Two bought omni wheels at the rear of an indoor robot turn on their own ball bearings round fixed sleeves of 12 mm bore. One shaft must carry both. It sits between two sheet walls, 2.5 mm thick, with their inner faces 256 mm apart and 6.4 mm holes for M6 x 12 screws.

Measured from the middle, the wheels are at ±82.5 mm, each between two 12 mm shaft collars with set screws. At a door threshold the pair takes 82 N upward and 73 N rearward, at worst all on one wheel. Floors are mopped wet. We build 500 robots a year.

Nothing turns on the shaft itself, so it can be plain ground bar of 12 mm, which fits sleeves and collars without further work on its diameter. Stainless steel 303 stands wet floors uncoated and cuts easily.

The worst load is √(82² + 73²) = 110 N on one wheel, 45.5 mm from a wall. The bending moment is 110 x 45.5 x 210.5 / 256 = 4.1 N m, or 24 MPa.

The bar is sawn, then each end is faced to a total of 256 mm, so that the shaft also holds the walls at their distance. Each end has an M6 thread 14 mm deep in a 17 mm hole. The screws reach in 9.5 mm and never touch bottom. Chamfers of 0.5 mm help sleeves and collars on.

The part in FreeCAD (millimetres):

```python
"""Caster axle. The origin is at its middle, and Z runs along it to the robot's left."""

import FreeCAD as App
import Part
from FreeCAD import Vector

CHEEK_Y = 128
CASTER_AXLE_D = 12
CASTER_CHAMFER = 0.5
CASTER_THREAD = (6, 14)
SIDES = (-1, 1)  # right, left


def holes(shape, d, depth):
    tools = [
        Part.makeCylinder(d / 2, depth, Vector(0, 0, side * CHEEK_Y), Vector(0, 0, -side))
        for side in SIDES
    ]
    return shape.cut(tools)


thread, depth = CASTER_THREAD
axle = Part.makeCylinder(CASTER_AXLE_D / 2, 2 * CHEEK_Y, Vector(0, 0, -CHEEK_Y))
axle = axle.makeChamfer(CASTER_CHAMFER, [e for e in axle.Edges if isinstance(e.Curve, Part.Circle)])
axle = holes(axle, thread, depth)
axle = holes(axle, thread - 1, depth + 3)

result = axle
Part.show(result)
```
